Please design the cover for a battery opening in the rear panel of a fogging robot. A technician takes it off to change the pack, with the robot standing.

Datum: the panel's lower edge on its centreline. The opening is 192 wide and runs from the lower edge, where it is open, up to 87. The panel has M4 threads at 107 to each side, at heights 12 and 78. Above 96 other fittings begin, and a drain tap hangs 115 to one side, so stay inside those limits. The pack's lead loops to within 6 mm of the panel's outer face. Disinfectant mist settles on the panel every night. The door carries no load beyond a knock from a shoe. Quantity: 600 a year.

A lead lies close behind the panel, so nothing may reach inward. That rules out a pan with flanges and leaves a flat sheet on the outside. I cut it by laser from 1.21 mm DC01 steel, brush the edges that hands meet, and powder coat it against the mist.

It is 228 by 94 mm. That laps the opening by 18 mm at each side and 7 mm at the top, and ends 1 mm short of the drain tap and 2 mm under the fittings above. The lower edge is flush with the panel's.

Four 4.5 mm holes match the M4 threads, 7 mm from the door's side edges, so one key opens it. The corners are rounded to 3 mm.

The part in CadQuery (millimetres):

```python
"""Battery door. Lies flat, x from the panel's centreline and y up from the ground, which is 110 below the panel's lower edge"""

import cadquery as cq

SKIN = 1.21
CLEAR = {3: 3.4, 4: 4.5, 5: 5.5, 6: 6.6, 10: 11}  # ISO 273 clearance holes


def both(*spots):
    """The spots and their mirror images across the robot's middle."""
    return [(s * p[0], *p[1:]) for p in spots for s in (1, -1)]


Z_FLOOR = 110
DOOR_HALF = 114
DOOR_TOP = 204
DOOR_SCREWS = both((107, 122), (107, 188))

result = (
    cq.Workplane("XY")
    .center(0, (DOOR_TOP + Z_FLOOR) / 2)
    .rect(2 * DOOR_HALF, DOOR_TOP - Z_FLOOR)
    .extrude(SKIN)
    .edges("|Z")
    .fillet(3)
    .cut(cq.Workplane("XY").pushPoints(DOOR_SCREWS).circle(CLEAR[4] / 2).extrude(SKIN))
)
```
